In a small solenoid vacuum valve, the stem carries the armature's pull to the poppet. Positions are in mm from the poppet's shoulder face, with the valve shut.

- Poppet: tapped M6 x 1, 10 deep, below 0.
- Armature: its face is at 20.5, tapped M6 x 1, 10 deep.
- Fixed guide: PTFE-lined bush, bore 8, from 11.5 to 19.5.
- A spring of bore 9 surrounds the stem between the poppet and the bush.
- Travel is 3 toward the armature, for 500,000 cycles.
- Stopping the moving parts compresses the stem with up to 1.5 kN.
- Both joints are tightened to 2 N m. The armature is joined first; the free end then passes through the bush.
- Magnetic flux should not leak along the stem to the poppet.
- Dry air, up to 80 °C.
- 2,000 a year.

The part must guide, locate two threaded neighbours and stay out of the magnetic circuit. I turn it from 303, which is practically non-magnetic, and grind the shank to 7.97 for 0.03 play in the bush.

The shoulders are 20.5 apart and set the distance between poppet and armature. Each M6 stud is 8.5 long, so it cannot bottom in a 10 hole. The shoulder outside the thread is 7.6 across, leaving 17 mm²; 1.5 kN presses there with 88 MPa, and tightening adds 98.

A relief of 4.7 x 2 lets each stud screw fully home. Its corners have R0.6. Tightening pulls about 2 / (0.2 x 0.006) = 1.7 kN, or 96 MPa in the relief.

Flats 7 across, from 2 to 6, take a spanner. With the valve open the bush reaches down to 8.5 on the stem, so the flats never run in it. Tapers of 15° over 0.7 lead the shank into the lining without scraping it.

The model, in CadQuery:

```python
"""Stem. Each stud is screwed home to its shoulder with 2 N m and locking compound."""

from math import radians, tan
import cadquery as cq

SEAT_Z = -8
POPPET_L = 8
BOSS_L = 8
STEM_D = 8
STEM_PLAY = 0.03
STEM_AF, FLAT_Z, FLAT_L, LEAD_IN, LEAD_IN_ANGLE = 7, 2, 4, 0.7, 15
STUD_D = 6
STUD_L = 8.5
RELIEF_D = 4.7
RELIEF_L = 2
RELIEF_R = 0.6
ARMATURE_Z = 28.5


def lean(length, angle):
    return length * tan(radians(angle))


BELLOWS_Z = SEAT_Z + POPPET_L
STEM_Z = BELLOWS_Z + BOSS_L
SHANK_D, STEM_L = STEM_D - STEM_PLAY, ARMATURE_Z - STEM_Z
STUD_CHAMFER = (STUD_D - RELIEF_D) / 2

# Two flats for a spanner.
flats = (
    cq.Workplane("XY", origin=(0, 0, FLAT_Z))
    .pushPoints([(x * STEM_AF, 0) for x in (-1, 1)])
    .rect(STEM_AF, STEM_AF)
    .extrude(FLAT_L)
)

result = (
    cq.Workplane("XZ")
    .moveTo(0, -STUD_L)
    .lineTo(STUD_D / 2 - STUD_CHAMFER, -STUD_L)
    .lineTo(STUD_D / 2, -STUD_L + STUD_CHAMFER)
    .lineTo(STUD_D / 2, -RELIEF_L)
    .lineTo(RELIEF_D / 2 + RELIEF_R, -RELIEF_L)
    .tangentArcPoint((RELIEF_D / 2, -RELIEF_L + RELIEF_R), relative=False)
    .lineTo(RELIEF_D / 2, -RELIEF_R)
    .tangentArcPoint((RELIEF_D / 2 + RELIEF_R, 0), relative=False)
    .lineTo(SHANK_D / 2 - lean(LEAD_IN, LEAD_IN_ANGLE), 0)
    .lineTo(SHANK_D / 2, LEAD_IN)
    .lineTo(SHANK_D / 2, STEM_L / 2)
    .lineTo(0, STEM_L / 2)
    .close()
    .revolve(360, (0, 0, 0), (0, 1, 0))
    .mirror("XY", (0, 0, STEM_L / 2), union=True)
    .cut(flats)
)
```
